- Clamps a model buggy's wheel onto its drive hub. Drivers undo it between heats with their usual 17 mm socket.
- Datum: the wheel's seat, a flat ring round the hub.
- Hub: an M12 × 1 male thread that stands 4.5 mm out of the seat.
- Wheel: the seat lies at the bottom of a round recess, 24 mm across there, 26 mm at its mouth and 5.5 mm deep.
- A hexagon on the hub carries the drive torque, so the nut only clamps.
- This is the outermost point of a car with a width limit, so keep it low.
- Mud and grit get everywhere and must stay out of the thread.
- 12,000 a year: four on each car.

A 17 mm hexagon fits the socket. Its corners are 19.6 mm across, which leaves about 2 mm all round in the recess for the socket's wall.

I saw slugs from 6061 hexagon bar, so the flats need no milling, then turn, tap and anodise them. The outer end is closed, which keeps mud off the thread.

The height follows from that: 5.5 mm of thread for the 4.5 mm stub, 1.5 mm more at 11 mm bore for the tap's lead, and a 1 mm end, 8 mm together. The nut therefore stands 2.5 mm out of the recess. An open nut could be lower, but would let dirt in.

The last 2.5 mm taper to 15 mm, which leads the socket on.

CAD program (OpenSCAD, mm):

```openscad
// Wheel nut. z points outward along the axle, and the wheel's seat lies at z = NUT_Z, not at 0.

$fn = 96;

HEX_AF = 17;
NUT_Z = 30.5;
NUT_H = 8;
eps = 0.01;

// Revolves [diameter, z] points about z.
module turned(profile) {
    points = concat(
        [[0, profile[0][1]]],
        [for (p = profile) [p[0] / 2, p[1]]],
        [[0, profile[len(profile) - 1][1]]]
    );
    rotate_extrude() polygon(points);
}

WHEEL_NUT = [[20, NUT_Z], [20, NUT_Z + NUT_H - 2.5], [15, NUT_Z + NUT_H]];
NUT_BORE = [5.5, 7];

thread = NUT_Z + NUT_BORE[0];
floor_z = NUT_Z + NUT_BORE[1];
corner = HEX_AF / 2 / cos(30);

module nut() {
    difference() {
        intersection() {
            translate([0, 0, NUT_Z])
                rotate(30)
                    cylinder(h = NUT_H, r = corner, $fn = 6);
            turned(WHEEL_NUT);
        }
        turned([[12, NUT_Z - eps], [12, thread], [11, thread], [11, floor_z]]); // M12 x 1
    }
}

nut();
```
